We need the motor pinion for the turning axis of a robot arm. It drives a hardened wheel of 78 teeth, module 1.5, 16 mm wide, with its axis 75 mm from the motor's.

Measure from the motor's flange face along the shaft. The shaft is 16 mm thick and 45 mm long, with a 5 mm key from 10 to 43 mm. The wheel's teeth lie between 30 and 46 mm. Motor and pinion go in together through a 40 mm hole, so nothing may be wider. The motor gives 14 N m at peak and turns at up to 3,300 rpm, reversing all day. The gears run in semi-fluid grease. The pinion must not creep along the shaft, and a fitter must be able to take it off a motor that is being replaced.

The centre distance settles the teeth: 75 mm at module 1.5 makes 100 teeth in all, so the pinion has 22. Its tip diameter is 36 mm and passes the 40 mm hole with 2 mm all round.

At 14 N m the tooth force is 14 / 0.0165 = 850 N. Over 16 mm of contact that bends the tooth to about 110 MPa, which is modest. Constant reversing at 3,300 rpm is more a matter of wear, so the pinion is hobbed from 16MnCr5, case-hardened and ground. The teeth are 18 mm wide and overlap the wheel by 1 mm at each end, which allows for errors in height.

A 28 mm hub carries on toward the motor, for 34 mm of length in all. It holds an M5 set screw, a quarter turn from the keyway, which stops the pinion creeping and lets it be removed. Over the keyway 3.7 mm of hub remains.

The part in CadQuery (millimetres):

```python
"""Axis 1 pinion. z = 0 is the free end of the teeth, 47 mm from the motor's flange face, and z runs back toward the motor."""

import math
import cadquery as cq

LEAD_IN = 0.5
KEYWAY_OUT = {2: 1, 4: 1.8, 5: 2.3}


def polar(r, angle):
    return r * math.cos(math.radians(angle)), r * math.sin(math.radians(angle))


def tooth(module, teeth, backlash):
    """Radii from root to tip of an involute tooth of 20 degrees, each with the half angle that the tooth takes there."""
    pressure, pitch = math.radians(20), module * teeth / 2
    base, root, tip = pitch * math.cos(pressure), pitch - 1.25 * module, pitch + module
    involute = lambda a: math.tan(a) - a
    half = lambda r: (math.pi * module / 2 - backlash) / (2 * pitch) + involute(pressure) - involute(math.acos(min(base / r, 1)))
    start = max(root, base)
    return [(r, math.degrees(half(r))) for r in (root, start, (start + tip) / 2, tip)]


def toothed(module, teeth):
    """The sketch of a spur gear with a tooth on +x."""
    flank = tooth(module, teeth, BACKLASH * module)
    sketch = cq.Workplane("XY")
    for k in range(teeth):
        turn = 360 * k / teeth
        rise, fall = ([polar(r, turn + side * a) for r, a in flank] for side in (-1, 1))
        sketch = sketch.lineTo(*rise[0]) if k else sketch.moveTo(*rise[0])
        if flank[1][0] > flank[0][0]:
            sketch = sketch.lineTo(*rise[1])
        sketch = (
            sketch.threePointArc(rise[2], rise[3])
            .threePointArc(polar(flank[3][0], turn), fall[3])
            .threePointArc(fall[2], fall[1])
        )
        if flank[1][0] > flank[0][0]:
            sketch = sketch.lineTo(*fall[0])
    return sketch.close()


BACKLASH = 0.06  # of the module, on each gear


def keyway(bore, key, length):
    out = bore / 2 + KEYWAY_OUT[key]
    return cq.Workplane("XY").box(out, key, length, centered=(False, True, False))


PINION_1 = 22
MODULE_1 = 1.5


def make_gear(module, teeth, wide, bore, hub, length, key, screw):
    """Its teeth stand on z = 0, its hub above them; a key lies on +x, a set screw on +y."""
    boss = (
        cq.Workplane("XY", origin=(0, 0, wide))
        .circle(hub / 2)
        .extrude(length - wide)
        .faces(">Z")
        .edges()
        .chamfer(LEAD_IN)
    )
    r = bore / 2
    bored = (
        cq.Workplane("XZ")
        .polyline([(0, 0), (r + 0.3, 0), (r, 0.3), (r, length - 0.3), (r + 0.3, length), (0, length)])
        .close()
        .revolve(360, (0, 0, 0), (0, 1, 0))
    )
    wall = (hub - bore) / 2
    screw_hole = (
        cq.Workplane("XZ", origin=(0, hub / 2, (wide + length) / 2))
        .circle(screw / 2)
        .extrude(wall + 1)
    )
    return (
        toothed(module, teeth)
        .extrude(wide)
        .union(boss)
        .cut(bored)
        .cut(keyway(bore, key, length))
        .cut(screw_hole)
    )


result = make_gear(MODULE_1, PINION_1, wide=18, bore=16, hub=28, length=34, key=5, screw=5)
```
